- Hand lever of a wall-mounted switch: turns the shaft through 84° and is padlocked at OFF.
- Datum: shaft axis; centre line toward the grip is 0°.
- Shaft: 10 mm square with 1.2 mm corners, turned 72° from the centre line. Between its shoulder and the fixed lock plate there is 4.5 mm.
- Fixed stops: 10 mm posts, centred 20 mm along and 17 mm to either side, one at each end of travel.
- Lock plate's slot at OFF: 10 x 18 mm, centre 43 mm out at −20°, long side at −60°.
- Hollow two-part grip from 62 to 128 mm out. Its end wall is 2.4 mm thick with an 11 x 4.3 mm opening; a rib at 97.2 mm has a 15 x 4.3 mm opening; a 7 mm screw boss stands at 105 mm.
- 150 N anywhere on the grip.
- Indoors, 50,000 a year.

The worst load is 150 N at the grip's tip, 128 mm out. I choose 4 mm S355 plate, which fits the 4.5 mm space and the grip's openings.

The weakest place is where the grip's end wall sits in two notches and leaves a neck 11 mm wide. Its near edge is 67.4 mm from the load, so the stress is 150 x 67.4 / 80.7 = 125 MPa, about a third of yield. The same push sideways would give 345 MPa, close to yield. The notches hold the grip against a pull, so its screw doesn't have to.

Round the shaft the hub has a 12 mm radius, and its straight edges meet the stops. The padlock slot lies partly outside the arm, so I add an ear that leaves 5 mm of steel round it. The tongue is 15 mm wide and ends at 101.2 mm, just short of the screw boss.

All of it is one flat blank. A progressive die cuts it, then it is tumbled and zinc-plated.

The model, in FreeCAD:

```python
"""Lever."""

from math import cos, radians, sin

import FreeCAD as App
import Part
from FreeCAD import Vector

SHACKLE_D = 9.5  # 3/8 in padlock
HANDLE_RISE = 30
THROW = 84
LEVER_T = 4
LEVER_HUB = 12
TONGUE_W = 15
NOTCH_W = 11
LOCK_R, LOCK_ANGLE = 43, 20  # middle of the padlock slot, from the lever's centre line
LOCK_SLOT = 8  # between its centres; at OFF it points straight out from the wall, so that a shackle tilts in it and clears the rim of the switch's cover
GRIP_START = 62
GRIP_WALL = 2.4
GRIP_SCREW_AT = 105
TONGUE_END = GRIP_SCREW_AT - 3.8  # the tongue ends at the screw's boss
SQUARE = 10
SQUARE_R = 1.2

Z = Vector(0, 0, 1)


def polar(r, angle):
    return r * cos(radians(angle)), r * sin(radians(angle))


def lock_slot(width):
    c, r = LOCK_SLOT / 2, width / 2
    outline = Part.Wire([
        Part.LineSegment(Vector(-c, -r, 0), Vector(c, -r, 0)).toShape(),
        Part.Arc(Vector(c, -r, 0), Vector(c + r, 0, 0), Vector(c, r, 0)).toShape(),
        Part.LineSegment(Vector(c, r, 0), Vector(-c, r, 0)).toShape(),
        Part.Arc(Vector(-c, r, 0), Vector(-c - r, 0, 0), Vector(-c, -r, 0)).toShape(),
    ])
    slot = Part.Face(outline).extrude(Vector(0, 0, LEVER_T))
    slot.Placement = App.Placement(
        Vector(*polar(LOCK_R, -LOCK_ANGLE), 0), App.Rotation(Z, HANDLE_RISE - 90)
    )
    return slot


tongue_points = [
    (0, -LEVER_HUB), (30, -LEVER_HUB), (58, -TONGUE_W / 2), (TONGUE_END, -TONGUE_W / 2),
    (TONGUE_END, TONGUE_W / 2), (58, TONGUE_W / 2), (30, LEVER_HUB), (0, LEVER_HUB),
]
tongue_outline = Part.makePolygon([Vector(x, y, 0) for x, y in tongue_points + tongue_points[:1]])
tongue = Part.Face(tongue_outline).extrude(Vector(0, 0, LEVER_T))

# the grip's end wall sits here
notch_x = GRIP_START + GRIP_WALL + 0.3 - LEVER_T / 2
notches = [
    Part.makeBox(
        LEVER_T + 0.2, 4, LEVER_T,
        Vector(notch_x - (LEVER_T + 0.2) / 2, side * (NOTCH_W / 2 + 2) - 2, 0),
    )
    for side in (-1, 1)
]

square_w = SQUARE + 0.1
square = Part.makeBox(square_w, square_w, LEVER_T, Vector(-square_w / 2, -square_w / 2, 0))
upright = [e for e in square.Edges if abs(e.tangentAt(e.FirstParameter).z) > 0.9]
square = square.makeFillet(SQUARE_R, upright)
square.rotate(Vector(0, 0, 0), Z, HANDLE_RISE + THROW / 2)

lever = Part.makeCylinder(LEVER_HUB, LEVER_T).fuse(tongue).fuse(lock_slot(20))
for cutter in [lock_slot(SHACKLE_D + 0.5), *notches, square]:
    lever = lever.cut(cutter)

result = lever.removeSplitter()
Part.show(result)
```
